Twenty times a year a small robot's helmet needs a round lid that comes off for access to the radio. It closes a bowl whose rim is a circle of 24 mm outside and 22.8 mm inside radius; from the rim's centre, wiring reaches 12.5 mm up, and a switch boss 8.4 mm wide stands inside the rim at the back. The radio, taped down in the bowl, rises 3.5 mm above the rim, and one of its front corners stands 21.1 mm out from the rim's centre. Two 1.7 mm self-tapping screws, which also hold a visor on the outside, come in through the bowl's wall, 84° to either side of straight ahead and 2 mm below the rim, and reach 4 mm past the wall. Two aerials, 0.8 mm thick, leave at 59° to either side, 0.5 mm below the rim.

A half sphere of 24 mm radius carries on the bowl's outline and leaves ample height over the wiring. I sinter it in nylon with a 1.2 mm wall, crown down for the best skin.

A lip 1.2 mm deep drops into the bowl with 0.2 mm of play all round, and centres the lid. Its inside, at 21.4 mm radius, passes the radio's corner by only 0.3 mm, so the radio's place is checked with the lid before its tape is pressed down. It has an 8.8 mm gap at the back for the switch boss. The screws arrive below the rim, where the lid has no wall, so two bosses of 4.4 mm diameter hang from the lip against the bowl's inside. They stand 0.25 mm off it. A gap of only 0.05 mm is less than sintering holds, and can jam the lid; As drawn, 0.25 mm is also 0.05 mm more than the lip's play, so the lip touches first; sintering may not hold that difference either, but bosses that touch first still leave the lid some play. Their 1.4 mm pilots take about 3.75 mm of each screw, its point included.

The aerials' 1.8 mm notches straddle the joint, so the aerials can be laid in before the lid closes. There is also a 5 mm hole in the crown and a 1.6 mm hole in each side.

CAD program (CadQuery, mm):

```python
"""Helmet dome. Its lip goes into the bowl, and two bosses on the lip lie against the bowl's wall and take the visor's screws. The rim's centre lies at DOME_AT, and straight ahead is -y."""

import math
import cadquery as cq

WALL = 1.2
PILOT = 1.4
PRINT_PLAY = 0.2
DOME_R, DOME_AT, CROWN_HOLE = 24, (0, 5.5, 11.5), 5
BOWL_ROWS = [(-8.3, 1.5, 17.5), (-4, 2.8, 19.3), (1, 4.2, 21.8), (6, 5.2, 23.4), (DOME_AT[2], DOME_AT[1], DOME_R)]
DOME_LIP, DOME_BOSS_D, DOME_BOSS = 1.2, 4.4, 4
VISOR_SCREW, AERIAL_HOLE, VENT = (84, -2), (59, -0.5), (76, 9)
AERIAL_NOTCH_D = 1.8
VENT_D = 1.6
BOSS_PLAY = 0.25  # more than the lip's PRINT_PLAY, so that the lip, as drawn, touches first
SWITCH_BOSS_D = 8.4


def bore(d, start, end):
    """A plain cylinder between two points."""
    way = end - start
    return cq.Solid.makeCylinder(d / 2, way.Length, start, way)


def bowl_body(wall=0):
    """The helmet's lower half, or with wall the room inside it."""
    rows = [cq.Workplane(cq.Plane((0, y, z), (0, -1, 0), (0, 0, 1))).circle(r - wall).val() for z, y, r in BOWL_ROWS]
    return cq.Solid.makeLoft(rows)


def on_dome(side, hole, radius):
    """A place on the helmet's -x side (-1) or +x side (1)."""
    angle = math.radians(side * hole[0])
    return cq.Vector(*DOME_AT) + cq.Vector(radius * math.sin(angle), -radius * math.cos(angle), hole[1])


def through_dome(d, hole, inner=DOME_R - 6, outer=DOME_R + 6):
    """Two like cylinders, one on each side."""
    return [bore(d, on_dome(side, hole, inner), on_dome(side, hole, outer)) for side in (-1, 1)]


lip, lead, inner = DOME_R - WALL - PRINT_PLAY, 0.3, DOME_R - WALL
root = (math.sqrt(inner**2 - (2.5 * WALL) ** 2), 2.5 * WALL)
outer_mid = math.radians(45)
inner_mid = (math.atan2(root[1], root[0]) + math.pi / 2) / 2
part = (
    cq.Workplane("XZ", origin=DOME_AT)
    .moveTo(0, DOME_R)
    .threePointArc((DOME_R * math.cos(outer_mid), DOME_R * math.sin(outer_mid)), (DOME_R, 0))
    .lineTo(lip, 0)
    .lineTo(lip, lead - DOME_LIP)
    .lineTo(lip - lead, -DOME_LIP)
    .lineTo(lip - WALL, -DOME_LIP)
    .lineTo(lip - WALL, WALL)
    .lineTo(*root)
    .threePointArc((inner * math.cos(inner_mid), inner * math.sin(inner_mid)), (0, inner))
    .close()
    .revolve(360, (0, 0, 0), (0, 1, 0))
)

room = bowl_body(WALL + BOSS_PLAY)
for boss in through_dome(DOME_BOSS_D, VISOR_SCREW, lip - DOME_BOSS):
    part = part.union(cq.Workplane(obj=boss).intersect(room))
for hole in through_dome(PILOT, VISOR_SCREW) + through_dome(AERIAL_NOTCH_D, AERIAL_HOLE) + through_dome(VENT_D, VENT):
    part = part.cut(hole)

# A gap in the lip for the switch's boss
gap = (
    cq.Workplane("XY", origin=(0, DOME_AT[1] + lip, DOME_AT[2]))
    .rect(SWITCH_BOSS_D + 2 * PRINT_PLAY, 4 * WALL)
    .extrude(-DOME_LIP)
)
crown_hole = cq.Workplane("XY", origin=DOME_AT).circle(CROWN_HOLE / 2).extrude(DOME_R + WALL)

result = part.cut(gap).cut(crown_hole)
```
